Customers bolt their grippers to this part, at the very end of a 20 kg robot arm. Its outer face has the holes of ISO 9409-1-63-4-M6: four M6 on Ø63 and a Ø6 dowel hole on the same circle. Grippers centre in a Ø40 H7 recess, 6 deep.

It sits on the output of a reducer, Ø90, which stands 5 mm proud of a fixed Ø110 case. Twelve M4 cap screws on Ø102 hold the case; their heads stand 4 mm out of its face and leave Ø95 free inside them. The output has eight M4 threads, 11 deep, on Ø78, and a hole for a Ø4 locating pin at radius 39; the pin must be held in our part. An O-ring of 22 mean diameter seals against our back face. Dust should not reach the gap round the output.

Load: 490 N, and 178 N m of twist at the peak. Grippers are changed often. Stay within Ø110 and 15 mm ahead of the output. We need 300 a year.

Frequent gripper changes wear threads and dowel holes, so I choose C45 steel over aluminium, although it adds some 0.4 kg at the worst place. It is a round part: turned, then drilled, and blackened.

The disc is Ø94 and 12 thick. That gives the M6 holes 12 mm of thread and leaves 6 mm behind the recess, where the back stays plain for the O-ring.

A skirt 4 deep reaches back over the Ø90 output. It centres the flange and ends 1 mm from the fixed case, which shields the gap from dust. At Ø94 it turns inside the heads of the case screws, with 0.5 mm to spare all round.

Eight M4 screws go in from the front, with their heads sunk 4.5 mm so that a gripper lies flat. At about 6 kN each and a friction of 0.15 they hold 8 × 6,000 × 0.15 × 0.039 = 281 N m, against 178. The locating pin is pressed into a Ø3.98 hole, and only sets the angle. A notch in the rim marks zero.

The part in CadQuery (millimetres):

```python
"""Tool flange."""

import math
import cadquery as cq

LEAD = 0.5  # lead-in chamfer
PRESS = 0.02
CLEAR = {3: 3.4, 4: 4.5, 5: 5.5, 6: 6.6, 8: 9, 10: 11, 12: 13.5, 16: 18}
DRILL_POINT = 140
MARK_W = 4  # zero marks: with a joint at zero, a 4 mm gauge key lies in the notches of both its links


def polar(r, angle, centre=(0, 0)):
    return (centre[0] + r * math.cos(math.radians(angle)), centre[1] + r * math.sin(math.radians(angle)))


def ring(r, count, first=0, centre=(0, 0)):
    return [polar(r, first + 360 * k / count, centre) for k in range(count)]


def spun(profile):
    """The solid of revolution about z of a profile (r, z)."""
    return cq.Workplane("XZ").polyline(profile).close().revolve(360, (0, 0, 0), (0, 1, 0))


def reamed(d, depth):
    """A reamed blind hole down from z = 0, with its pilot drill's point."""
    r, drill = d / 2, round(d - 0.2, 1)
    drilled = depth + 1
    tip = drill / 2 / math.tan(math.radians(DRILL_POINT / 2))
    return spun([(0, 0.5), (r, 0.5), (r, -depth), (drill / 2, -depth), (drill / 2, -drilled), (0, -drilled - tip)])


J6_OUTPUT_R = 45
J6_OUTPUT_BOLTS = ring(39, 8, 22.5)
J6_OUTPUT_PIN_D, J6_OUTPUT_PIN_AT = 4, (-39, 0)
FLANGE_T = 12
FLANGE_R, FLANGE_SKIRT, FLANGE_SEAT, TOOL_CIRCLE, TOOL_RECESS = 47, 4, FLANGE_T - 4.5, 63, (40, 6)
FLANGE_OUTSIDE = [(FLANGE_R - 1, FLANGE_T), (FLANGE_R, FLANGE_T - 1), (FLANGE_R, -FLANGE_SKIRT)]
FLANGE_BACK = [(J6_OUTPUT_R + LEAD, -FLANGE_SKIRT), (J6_OUTPUT_R, LEAD - FLANGE_SKIRT), (J6_OUTPUT_R, 0), (0, 0)]
FLANGE_FRONT = [(TOOL_RECESS[0] / 2 + LEAD, FLANGE_T), (TOOL_RECESS[0] / 2, FLANGE_T - LEAD), (TOOL_RECESS[0] / 2, FLANGE_T - TOOL_RECESS[1]), (0, FLANGE_T - TOOL_RECESS[1])]

flange = (
    spun(FLANGE_OUTSIDE + FLANGE_BACK + FLANGE_FRONT[::-1])
    .faces(">Z")
    .workplane(origin=(0, 0, FLANGE_T))
    # output bolts
    .pushPoints(J6_OUTPUT_BOLTS)
    .cboreHole(CLEAR[4], 8, FLANGE_T - FLANGE_SEAT)
    # tool bolts
    .pushPoints(ring(TOOL_CIRCLE / 2, 4, 45))
    .hole(6)
    # output dowel: P7, from an undersize reamer
    .pushPoints([J6_OUTPUT_PIN_AT])
    .hole(J6_OUTPUT_PIN_D - PRESS)
)

# tool dowel
flange = flange.cut(reamed(6, 7).translate((*polar(TOOL_CIRCLE / 2, 90), FLANGE_T)))

# J6 zero mark: a notch along a radius
zero_mark = (
    cq.Workplane("XY", origin=(FLANGE_R + 1.5, 0, 2))
    .slot2D(3 + MARK_W, MARK_W)
    .extrude(FLANGE_T - 1)
)
flange = flange.cut(zero_mark)

result = flange
```
